Electronics go into a robot's two hull bays as units wired on the bench. One tray must serve both bays: 240 a year.

Datum: tray centre. All ears take M4 screws from above, at x, y:
- two drivers: -66 and 46, ±107
- converter: ±61, 49
- front bay, computer: ±66, -33
- rear bay, radio: -65 and 13, -14; fuse: -54 and 2, -64; fuse block: 32 and 66, -33

The tray is lowered through a mouth of 150 x 296 mm with 25 mm corners onto a flat steel floor. Four M5 studs stand there at (±35, ±139), each with a weld flange 6.5 mm across and 1 mm high. They reach 12 mm above the floor and must still take a full nut. The units weigh up to 3 kg, and their heat has to leave through the floor. The bay is dry and closed.

Heat and threads both ask for a solid plate. I choose 6 mm 5052 aluminium: it spreads the drivers' heat, lies flat on the steel, and gives M4 screws 6 mm of thread without inserts. With a 4.7 mm nut on top, the stack is 10.7 mm, inside the stud's 12.

The outline is 146 x 294 mm with 24 mm corners, so it passes the mouth with 2 mm to spare along each long side and 1 mm at each end.

The stud holes are countersunk from below. Without that, the weld flanges would hold the tray off the floor and break the heat path.

Both bays' hole patterns are in every tray. Computer and fuse block share one hole, so 13 tapped holes do for all. The plate is laser-cut, tapped and left bare.

CAD program (build123d, mm):

```python
"""Bay tray. The same tray serves both bays."""

from build123d import *

CLEAR = {3: 3.4, 4: 4.5, 5: 5.5, 6: 6.6, 8: 9, 10: 11, 12: 13}
DOWN = (Align.CENTER, Align.CENTER, Align.MAX)
FLIP = Rot(180, 0, 0)


def grid(xs, ys):
    return [(x, y) for x in xs for y in ys]


MOUTH_R = 25
BAY_TRAY, BAY_STUDS, TRAY_T = (146, 294), grid((-35, 35), (-139, 139)), 6  # the bay trays lie flat on the floors, which take their units' heat
DRIVER_X = -10
DRIVER_Y = 107
EAR = 12
DRIVER, CONVERTER, COMPUTER, RADIO = (100, 48, 85), (110, 62, 42), (120, 94, 55), (66, 60, 28)
FUSE = (44, 24, 30)
FUSE_BLOCK = (22, 96, 40)
CONVERTER_AT, COMPUTER_AT, RADIO_AT, FUSE_AT, FUSE_BLOCK_AT = (0, 49), (0, -33), (-26, -14), (-26, -64), (49, -33)  # in a bay


def under(points, z=0):
    return [Pos(x, y, z) * FLIP for x, y in points]


def nest(*levels):
    """Every place of each list within every place of the list before it."""
    places = [Location()]
    for level in levels:
        places = [a * b for a in places for b in (level if isinstance(level, list) else [level])]
    return places


def ears(size, at=(0, 0)):
    return [(at[0] + s * (size[0] + EAR) / 2, at[1]) for s in (-1, 1)]


def drill(places, d, depth):
    with Locations(*places):
        Cylinder(d / 2, depth, align=DOWN, mode=Mode.SUBTRACT)


def countersink(places, d, depth):
    """Clearance holes for ISO 10642 heads."""
    drill(places, CLEAR[d], depth)
    with Locations(*nest(places, Pos(Z=0.5))):
        Cone(d / 2, 1.12 * d + 0.5, 0.62 * d + 0.5, align=DOWN, mode=Mode.SUBTRACT)


BAY_EARS = ears(CONVERTER, CONVERTER_AT) + ears(DRIVER, (DRIVER_X, -DRIVER_Y)) + ears(DRIVER, (DRIVER_X, DRIVER_Y))
REAR_UNITS = [(RADIO, RADIO_AT), (FUSE, FUSE_AT), (FUSE_BLOCK, FUSE_BLOCK_AT)]
REAR_EARS, FRONT_EARS = [p for unit in REAR_UNITS for p in ears(*unit)], ears(COMPUTER, COMPUTER_AT)

with BuildPart() as tray:
    with BuildSketch():
        RectangleRounded(*BAY_TRAY, MOUTH_R - 1)
    extrude(amount=TRAY_T)
    countersink(under(BAY_STUDS), 5, TRAY_T)  # room for the studs' flanges
    drill(under(sorted({*BAY_EARS, *REAR_EARS, *FRONT_EARS})), 4, TRAY_T)

result = tray.part
```
